- The arm of a folding drone, carrying a motor at its outer end. Distances run from the root end.
- A root ring with a 20.1 mm bore covers the first 10.5 mm. Two opposite keys in it, 2.9 mm wide, reach 2.5 mm past the root end and set the arm's rotation.
- A stop holds the tube at 40.5 mm.
- A 6 mm snap button points straight down at 59.5 mm, square to the line through the keys. Its spring needs an 18 mm bore.
- Motor clamps are centred at 326 mm and cover 48 mm.
- Three 2 mm wires run inside.
- Loads at the motor: 16 N upward in flight, 30 N sideways from a knock.
- Dry outdoor use; 2,000 a year.

Ring and spring settle the section: 20 mm outside with a 1 mm wall, a stock size in phenolic laminate. I saw it to 350 mm, so that it ends flush with the outer motor clamp.

The section modulus is 270 mm³. A 30 N knock gives 30 × 266.5 / 270 = 30 MPa at the button. Lift gives about 22 MPa there, reckoned on the section that the hole leaves. The hole's edge sees more, so this is the place to load-test.

Only two cuts are needed. A slot 3 mm wide and 3 mm deep crosses the root end for the keys, and a 6.3 mm hole lets the button move freely. Both are milled in one set-up, because any angle between them would turn the button away from straight down.

The model, in FreeCAD:

```python
"""Arm tube."""

import FreeCAD as App
import Part
from FreeCAD import Vector

TUBE_D, TUBE_WALL, TUBE_L = 20, 1, 350
RING_L = 12
RING_LIP = 1.5
TUBE_START = RING_LIP - RING_L / 2
KEY_W = 3
KEY_L = 3
LOCK_AT = 55
LOCK_D = 6
LOCK_HOLE = LOCK_D + 0.3


def tube(diameter, wall, length):
    origin, axis = Vector(0, 0, 0), Vector(1, 0, 0)
    outer = Part.makeCylinder(diameter / 2, length, origin, axis)
    inner = Part.makeCylinder(diameter / 2 - wall, length, origin, axis)
    return outer.cut(inner)


arm = tube(TUBE_D, TUBE_WALL, TUBE_L)
arm = arm.cut(
    Part.makeCylinder(LOCK_HOLE / 2, TUBE_D, Vector(LOCK_AT - TUBE_START, 0, 0), Vector(0, 0, -1))
)  # for the snap button
arm = arm.cut(
    Part.makeBox(2 * KEY_L, 2 * TUBE_D, KEY_W, Vector(-KEY_L, -TUBE_D, -KEY_W / 2))
)  # for the root ring's keys

result = arm
Part.show(result)
```
